- Holds an automatic spray gun on a lifting bracket, so that the gun can be set in height and in distance from the bracket.
- Datum: the bracket's front face, distance measured forward.
- Gun: mounting lug with a 16 mm bore, 26 mm deep, normally from 15 to 41 mm ahead of the face. A set screw in the lug locks it. It should be able to move at least 4 mm either way.
- Bracket: 5 mm plate with an upright slot 8.5 mm wide. The post must slide in it and lock at any height.
- Behind the bracket, the gun's earth terminal (8.4 mm hole, 1 mm thick) must be clamped in the same joint. Free depth there is 35 mm.
- Load: 2 kg, taken at the gun's nozzle, 28 mm ahead of the face, 28 mm to one side of the post and 75 mm below it, with braking at up to 25 m/s² across the post and 20 m/s² along it.
- Splashed with glue and wiped with cleaner. 200 a year.

The gun's bore and the bracket's slot set two diameters, so the part is a stepped pin, turned from bar in one chucking. Stainless 304 resists glue and cleaner without a coating, which would spoil the sliding fit and insulate the earth path.

The post is 15.94 mm in diameter, 0.06 mm under the bore, so the gun slides freely before it is locked. It is 47 mm long. The lug can move about 5 mm forward and 14 mm back, where the gun's body, 1 mm deeper than the lug on each side, meets the bracket.

An M8 stud passes through the slot, and the 16 mm shoulder bears on the bracket's face. The stud is 18 mm long: enough for the 5 mm plate, a washer, the earth terminal and a self-locking nut.

A bare round post would turn with that nut, and could only be held by gripping its sliding surface. It therefore has two flats for a spanner, 13 mm across, on its front 5 mm, which the lug normally leaves free. They lie inside the round, so the lug can still slide forward over them. A driven tool mills them in the same chucking.

A 3 mm undercut behind the shoulder lets it seat flat. At 6.2 mm diameter it is the weakest section. Weight and braking across the post give about 54 N at 28 mm, or 64 MPa there. Braking along the post adds 40 N, 75 mm below it and 28 mm to one side. If both axes brake at once, the bending is 4.4 N m, or 186 MPa.

Weight and braking across the post also twist it, by 50 N × 75 mm + 20 N × 28 mm, or 4.3 N m. Counting only the friction under the shoulder (0.15, at a mean radius of 6.6 mm), the nut must clamp with 4.4 kN, which adds 146 MPa in the undercut. That makes 332 MPa, and annealed 304 yields at about 200. The bar must therefore be ordered cold-drawn, with a yield of at least 350 MPa.

The part in build123d (millimetres):

```python
"""Gun post."""

from build123d import *

POST_D = 16
POST_L = 47
STUD_L = 18
FLATS, FLATS_L = 13, 5  # a spanner holds the post here while the nut is tightened


def lathe(profile, plane=Plane.XY, mode=Mode.ADD):
    """A profile of (radius, offset) revolved about the plane's normal."""
    revolve(plane * (Plane.XZ * outline(profile)), Axis(plane.origin, plane.z_dir), mode=mode)


def outline(points, radius=0):
    with BuildSketch() as sketch:
        Polygon(*points, align=None)
        if radius:
            fillet(sketch.vertices(), radius)
    return sketch.sketch


POST_PROFILE = [(0, -STUD_L), (3.2, -STUD_L), (4, 0.8 - STUD_L), (4, -3), (3.1, -3), (3.1, 0), (POST_D / 2 - 0.03, 0), (POST_D / 2 - 0.03, POST_L - 1), (POST_D / 2 - 1, POST_L), (0, POST_L)]

with BuildPart() as post:
    lathe(POST_PROFILE)  # 16 mm gun mount, with an M8 stud
    for way in (-1, 1):
        with Locations((way * (FLATS + POST_D) / 2, 0, POST_L)):
            Box(POST_D, 2 * POST_D, 2 * FLATS_L, mode=Mode.SUBTRACT)

result = post.part
```
